A folding step stool has a tread in two equal halves, hinged under the seam between them, and we need 100,000 halves a year. Measured from the seam's centre line, the middle of the length and the tread's underside, each half sits on two 20 × 40 mm box legs whose tops are centred 78 mm out and 160.5 mm to either side. They lean 20° away from the seam and splay 4° towards the ends. Blind rivets of 4.8 mm hold each leg, 20.5 and 33.5 mm down its axis on the face away from the seam and 15.5 mm down on the face towards it. Plastic end caps wrap the long edge, 107.5 mm out, and take a 4 mm rivet 161.5 mm along and 78 mm out. At the seam, hinge lugs come in to 166 mm from the middle. A 1,500 N heel may land anywhere, in damp or frost.

The section is constant along the seam, so I extrude it in 6063-T6, saw it, drill it in a jig and anodise it. A skirt and an inner web, both leaning 20°, form a 40.3 mm channel for the legs. The 0.3 mm lets them slide in, and the rivets draw the 1.45 mm skirt tight. The skirt is 46 mm deep, which leaves 12.5 mm below the lower rivet's centre.

Tread and web are 2.2 mm thick. The tread overhangs the web by 54 mm, too far for a flat plate under a heel, so a closed cell with 1.45 mm walls supports it to 14 mm from the seam. It is the section's only void, which keeps the die simple. Eighteen ribs, 0.6 mm high at 6 mm pitch, give grip.

The ends are sawn 4° off upright to follow the legs, and fall back 2.5° towards the seam. That leaves about 1.5 mm to the hinge lugs.

The model, in CadQuery:

```python
"""Deck half."""

from math import cos, radians, sin, tan
import cadquery as cq

LEG_D = 40
LEAN, SPLAY = 20, 4  # away from the seam, and along it
LEG_X, LEG_Y = 160.5, 78  # middle of a leg's top
SKIRT_RIVETS, WEB_RIVET = (20.5, 33.5), 15.5
HEIGHT, DECK_L, DECK_W, SEAM, NOSE = 207, 335, 107.5, 1.5, 7
RIBS, RIB_PITCH, RIB_W, RIB_H, RIB_FLANK, TIP_R = 18, 6, 3.4, 0.6, 21, 0.6
SKIRT, SKIRT_BEAD = 46, 2.2
TREAD, DECK_WALL = 2.2, 1.45  # the inner web is as thick as the tread
WEB, CHANNEL_PLAY = 24, 0.3  # the leg lies flat on the inner web; the rivets draw the skirt in by the play
RELIEF, RELIEF_H = 1.2, 8  # the web's root stands back from the leg's sawn edge
CELL_Y, CELL_TIP, CELL_H = 14, 4.5, 15  # closed cell that carries the tread from the web toward the seam
DECK_MITRE = 2.5  # under the caps the ends fall back toward the seam, clear of the hinge lugs
CAP_TOP = 3
CAP_RIVET_X = 161.5
BLIND_HOLE = 4.9
SMALL_HOLE = 4.1
UNDER = HEIGHT - RIB_H - TREAD
X_AXIS, Y_AXIS = (1, 0, 0), (0, 1, 0)
FRAME = cq.Location((0, -LEG_Y, 0), X_AXIS, -LEAN)  # from the deck's underside
LEGS = [FRAME * cq.Location((side * LEG_X, 0, 0), Y_AXIS, -side * SPLAY) for side in (1, -1)]
SKIRT_SEATS = [leg * cq.Location((0, -LEG_D / 2 - CHANNEL_PLAY - DECK_WALL, -at), X_AXIS, 90) for leg in LEGS for at in SKIRT_RIVETS]
WEB_SEATS = [leg * cq.Location((0, LEG_D / 2 + TREAD, -WEB_RIVET), X_AXIS, -90) for leg in LEGS]
CAP_SEATS = [cq.Location((side * CAP_RIVET_X, -LEG_Y, HEIGHT + CAP_TOP - UNDER)) for side in (1, -1)]


def deck_bar():
    """Across the deck from the seam, and up from its underside."""
    def web(z, behind=0):
        return LEG_D / 2 / cos(radians(LEAN)) + z * tan(radians(LEAN)) + behind - LEG_Y, z

    length = 2 * DECK_L
    skirt = -LEG_D / 2 - CHANNEL_PLAY
    across = cq.Workplane("YZ", origin=(-DECK_L, 0, 0))
    leaning = cq.Workplane(
        cq.Plane(
            origin=(-DECK_L, -LEG_Y, 0),
            xDir=(0, cos(radians(LEAN)), -sin(radians(LEAN))),
            normal=(1, 0, 0),
        )
    )

    # skirt and web
    bar = (
        leaning.moveTo(skirt - DECK_WALL / 2, 0)
        .rect(DECK_WALL, 2 * SKIRT - SKIRT_BEAD)
        .moveTo((LEG_D + TREAD) / 2, 0)
        .rect(TREAD, 2 * WEB)
        .extrude(length)
    )
    bead = leaning.moveTo(skirt - SKIRT_BEAD / 2, SKIRT_BEAD / 2 - SKIRT).circle(SKIRT_BEAD / 2).extrude(length)
    above = cq.Workplane("XY").box(3 * DECK_L, 2 * HEIGHT, HEIGHT, centered=(True, True, False))
    bar = bar.union(bead).cut(above)

    # cell
    cell = [web(DECK_WALL, TREAD), web(-CELL_H, TREAD - DECK_WALL), (-CELL_Y, -CELL_TIP), (-CELL_Y, DECK_WALL)]
    cavity = across.polyline(cell).close().offset2D(-DECK_WALL).extrude(length)
    relief = across.polyline([web(0), web(-RELIEF_H), web(0, RELIEF)]).close().extrude(length)
    bar = bar.union(across.polyline(cell).close().extrude(length)).cut(relief)

    # tread and nose
    tread = (
        across.moveTo(-DECK_W, TREAD)
        .lineTo(-SEAM / 2, TREAD)
        .lineTo(-SEAM / 2, 0)
        .lineTo(DECK_WALL - DECK_W, 0)
        .lineTo(DECK_WALL - DECK_W, TREAD + RIB_H - NOSE)
        .lineTo(-DECK_W, TREAD + RIB_H - NOSE)
        .close()
        .extrude(length)
    )
    bar = bar.union(tread).cut(cavity)
    bar = bar.edges("|X").filter(lambda e: e.Center().z > -1.3 * WEB).fillet(TIP_R)

    ribs = cq.Sketch().rarray(RIB_PITCH, 1, RIBS, 1).trapezoid(RIB_W, RIB_H, RIB_FLANK)
    return bar.union(
        cq.Workplane("YZ", origin=(-DECK_L, -(DECK_W + SEAM / 2) / 2, TREAD + RIB_H / 2))
        .placeSketch(ribs)
        .extrude(length)
    )


def deck_end(side):
    """The sawn end, facing outward."""
    return cq.Plane(
        origin=(side * DECK_L / 2, -LEG_Y, HEIGHT - UNDER),
        normal=(side, tan(radians(DECK_MITRE)), tan(radians(SPLAY))),
    )


deck = deck_bar()
for side in (1, -1):
    deck = deck.cut(cq.Workplane(deck_end(side)).rect(DECK_L, DECK_L).extrude(DECK_L))
for seats, d in ((SKIRT_SEATS + WEB_SEATS, BLIND_HOLE), (CAP_SEATS, SMALL_HOLE)):
    drill = cq.Workplane("XY").circle(d / 2).extrude(-2 * CAP_TOP).val()
    for seat in seats:
        deck = deck.cut(cq.Workplane(obj=drill.moved(seat)))

result = deck
```
